Each arm of a quadcopter carries three motor wires along its top, under the propeller. They need a guide.

- Wires: three, 1.8 mm across, already soldered at both ends when they go in. They must also come out again by hand when an arm is changed.
- Arm: a flat top 12 mm wide. Measured from the motor's axis, the turning bell ends at 16.8 mm and a clamp plate begins at 91 mm.
- The propeller passes 17 mm above the arm.
- Loads: propeller wash, vibration and stalks on landing.
- No holes may be made in the arm.
- 8,000 a year.

Since the wires are soldered before they go in, a closed tube is out. The guide is a PVC profile with a slit along one side. The slit is 0.8 mm wide and the wires 1.8 mm, so the thin wall must flex to let each one in, and the wash can't lift it out.

The inside is 7.6 x 2.8 mm. Three wires side by side take about 5.6 mm, so they lie flat in one layer. With 0.9 mm walls the outside is 9.4 x 4.6 mm: it leaves 1.3 mm of arm on each side and stays far below the propeller. The flat base gives double-sided tape its full width, so the arm needs no holes.

The section is constant, so it can be extruded and sawn. At 63 mm each, a year's need is about 500 m. That length fits between bell and clamp with room for the wires to bend at both ends.

The model, in build123d:

```python
"""Wire channel. x runs along the arm, z up from its top; the origin is the middle of the channel's underside, 51 mm from the motor's axis."""

from build123d import *

CHANNEL_W = 9.4
CHANNEL_H = 4.6
CHANNEL_WALL = 0.9
CHANNEL_SLIT = 0.8
CHANNEL_L = 63


def outline(points, radius=0, grow=0):
    """A polygon, grown or shrunk; its corners are all rounded to the given radius."""
    area = sum(a[0] * b[1] - a[1] * b[0] for a, b in zip(points, [*points[1:], points[0]]))
    with BuildSketch() as sketch:
        Polygon(*(points if area > 0 else points[::-1]), align=None)
        if grow:
            offset(amount=grow, kind=Kind.INTERSECTION)
        if radius:
            fillet(sketch.vertices(), radius)
    return sketch.sketch


def across(sketch, x0, x1, mode=Mode.ADD):
    """Extrudes a side view (y, z) from x0 to x1."""
    return extrude(Plane.YZ.offset(x0) * sketch, amount=x1 - x0, dir=(1, 0, 0), mode=mode)


def channel_section():
    """The wires are pressed in through the slit along one side."""
    w, h, t = CHANNEL_W / 2, CHANNEL_H, CHANNEL_WALL
    return [(-w, 0), (w, 0), (w, t), (-w + t, t), (-w + t, h - t - 0.3), (-w + t + 0.3, h - t), (w - t - 0.3, h - t), (w - t, h - t - 0.3), (w - t, t + CHANNEL_SLIT),
            (w, t + CHANNEL_SLIT), (w, h - 0.8), (w - 0.8, h), (-w + 0.8, h), (-w, h - 0.8)]


with BuildPart() as channel:
    across(outline(channel_section()), -CHANNEL_L / 2, CHANNEL_L / 2)

result = channel.part
```
